This part closes a four-cell battery box that hangs open side down under a small rover, so it carries the cells' 92 g and must open only with a tool. Measure from the centre of the box's rim, with z away from the box. The rim is 72 x 65 mm outside, with 1.5 mm walls and 2.5 mm corners. At the +x end the wall rises to z = 1.5 and has two slots, 8.4 mm wide and 1.4 mm deep, just below z = 0 at y = ±24. A 2.2 mm tapping screw goes into a boss at x = -32, y = 0. The largest cells reach z = -1.5 and lie along x from -23 to 33. A slide switch, pushed towards the lid when a finger slides its knob that way along z, has its top at z = -1.5 near x = -31, y = -29. The yearly number is 10,000.

Two tabs and one screw are enough: the tabs slide 1.4 mm under the raised end wall, and the screw at the other end stops the lid from sliding back. Without a screwdriver it stays shut.

The lid is a 1.5 mm ABS plate, moulded with its parting at the underside, so everything that points into the box comes out of one mould half. The tabs are 8 mm wide and 1.2 mm thick. The plate ends 0.1 mm short of the raised wall and lies flush with its top.

Two cross ribs reach down to 0.1 mm above the largest cell and stop the cells from rattling or dropping out of line. A short rib does the same over the switch and helps to hold it when a finger pushes. Strips along both long sides fit inside the walls with 0.15 mm of play and keep the lid square.

The part in build123d (millimetres):

```python
"""Battery lid."""

import math
from build123d import *

ADD, CUT = Mode.ADD, Mode.SUBTRACT
BOX_L, BOX_W, BOX_H, BOX_WALL, BOX_R = 72, 65, 17.5, 1.5, 2.5
BOX_INNER_Y = BOX_W / 2 - BOX_WALL
CELL_L = 50.3
CELL_Z = BOX_WALL + 7.25
CONTACT_T = 0.5
CONTACT_H = 14.5
CONTACT_TOP = BOX_WALL + CONTACT_H
PIP_H = 0.7
SPRING_L = 5.4
BAY_X1 = BOX_L / 2 - BOX_WALL - 1
BAY_X0 = BAY_X1 - CELL_L - SPRING_L - PIP_H - 2 * CONTACT_T
PARTITION_T = 1.2
HOOK_Z = CONTACT_TOP + 0.1
LID_TAB_Y, LID_TAB_W, LID_TAB_T, LID_SCREW, LID_SCREW_X = 24, 8, 1.2, (2.2, 6.5), -32
ROOM_X = (BOX_WALL - BOX_L / 2, BAY_X0 - PARTITION_T)  # the wiring room, behind the partition
SWITCH_SIZE = (4.4, 11.6, 5.6)
SWITCH_X = ROOM_X[0] + 1 + SWITCH_SIZE[2] / 2
SWITCH_Y = 0.15 - BOX_INNER_Y


def level(x, y, z0, z1):
    """The sketch plane at z0 that faces z1."""
    return Plane((x, y, z0), (1, 0, 0), (0, 0, 1 if z1 > z0 else -1))


def rectangle(length, width, r):
    with BuildSketch() as outline:
        RectangleRounded(length, width, r) if r else Rectangle(length, width)
    return outline.sketch


def slab(x0, x1, y0, y1, z0, z1, r=0, draft=0, mode=ADD):
    """A rectangle at z0 with corners r, extruded to z1; it narrows by the draft."""
    plane, length, width, height = level((x0 + x1) / 2, (y0 + y1) / 2, z0, z1), abs(x1 - x0), abs(y1 - y0), abs(z1 - z0)
    lean = height * math.tan(math.radians(draft))
    if draft:
        loft([plane * rectangle(length, width, r), plane.offset(height) * rectangle(length - 2 * lean, width - 2 * lean, r and r - lean)], ruled=True, mode=mode)
    else:
        extrude(plane * rectangle(length, width, r), height, mode=mode)


def post(d, z0, z1, at=((0, 0),), draft=0, mode=ADD):
    """Round bosses or holes of diameter d at z0, to z1; they narrow by the draft."""
    height, seat = abs(z1 - z0), (Align.CENTER, Align.CENTER, Align.MIN)
    with Locations(*[level(x, y, z0, z1).location for x, y in at]):
        if draft:
            Cone(d / 2, d / 2 - height * math.tan(math.radians(draft)), height, align=seat, mode=mode)
        else:
            Cylinder(d / 2, height, align=seat, mode=mode)


x, y = BOX_L / 2, BOX_W / 2
with BuildPart() as lid:
    slab(-x, x, -y, y, 0, BOX_WALL, BOX_R)
    fillet(lid.edges().group_by(Axis.Z)[-1], 0.6)
    slab(x - BOX_WALL - 0.1, x, -y, y, 0, BOX_WALL, mode=CUT)
    for side in (-1, 1):
        slab(BAY_X0 + 3, BAY_X1 - 3, side * (BOX_INNER_Y - 0.15), side * (BOX_INNER_Y - 1.15), 0, -1.2)
        slab(x - BOX_WALL - 2.5, x - 0.1, side * LID_TAB_Y - LID_TAB_W / 2, side * LID_TAB_Y + LID_TAB_W / 2, 0, -LID_TAB_T)
    # ribs that keep the cells down
    for rib in (BAY_X0 + 16, BAY_X1 - 16):
        slab(rib - 0.5, rib + 0.5, 1 - BOX_INNER_Y, BOX_INNER_Y - 1, 0, CELL_Z + 7.35 - BOX_H)
    # a rib over the switch takes the finger's push
    slab(SWITCH_X - 1.5, SWITCH_X + 1.5, SWITCH_Y + 1.5, SWITCH_Y + 2.5, 0, HOOK_Z - BOX_H)
    post(LID_SCREW[0] + 0.3, 0, BOX_WALL, [(LID_SCREW_X, 0)], mode=CUT)

result = lid.part
```
